The hydraulic damper of a prosthetic knee pivots at its lower end on one cross pin. That pin is the task.

Datum: the leg's middle plane.

- The aluminium frame has a wall on each side, with its inner face 23.5 mm and, at the pin, its outer face about 30.7 mm from the middle. An 8 mm reamed hole goes through both walls.
- Between them sits the damper, 46 mm wide. It carries two PTFE-lined bushes of 8.02 mm bore, each from 11 to 23 mm off the middle.
- Side covers lie 31 mm from the middle.
- The damper pushes with up to 6 kN, shared by both bushes, and rocks a few degrees at every step.
- The pin goes in from one side through the fitted bushes, must not damage their linings, and must not wander or turn in service.
- Damp and sweat; no lubrication.
- 3,000 a year.

Each wall takes 3 kN. From the middle of a wall's grip to the middle of its bush is 10 mm, so the pin bends with 30 N m, or 600 MPa at 8 mm diameter. Soft stainless would yield. I use 420, turned, hardened and then ground, which also gives the linings a smooth journal.

A press fit along the whole length would scrape both linings on the way in. So most of the 61 mm pin is ground to 7.98 mm and slides through. Only the last 6.4 mm, at the end that enters last, is 8.02 mm. That land presses into its wall by 0.02 mm and never reaches a bush. The far end has 0.02 mm of play in its hole and takes locking compound.

Both ends are chamfered by 0.5 mm to lead in. They stop 0.5 mm short of the covers.

The model, in FreeCAD:

```python
"""Lower pin."""

import FreeCAD as App
import Part
from FreeCAD import Vector

PIN_D = 8
PIN_TIGHT = 0.02
PIN_PLAY = 0.02
PIN_LAND = 6.4

half = 30.5
end_r = (PIN_D - 1) / 2
play_r = (PIN_D - PIN_PLAY) / 2
tight_r = (PIN_D + PIN_TIGHT) / 2

lower_end = Part.makeCone(end_r, play_r, 0.5, Vector(0, 0, -half))
shank = Part.makeCylinder(play_r, 2 * half - PIN_LAND - 0.5, Vector(0, 0, 0.5 - half))
land = Part.makeCylinder(tight_r, PIN_LAND - 0.5, Vector(0, 0, half - PIN_LAND))
upper_end = Part.makeCone(tight_r, end_r, 0.5, Vector(0, 0, half - 0.5))

result = lower_end.multiFuse([shank, land, upper_end]).removeSplitter()
Part.show(result)
```
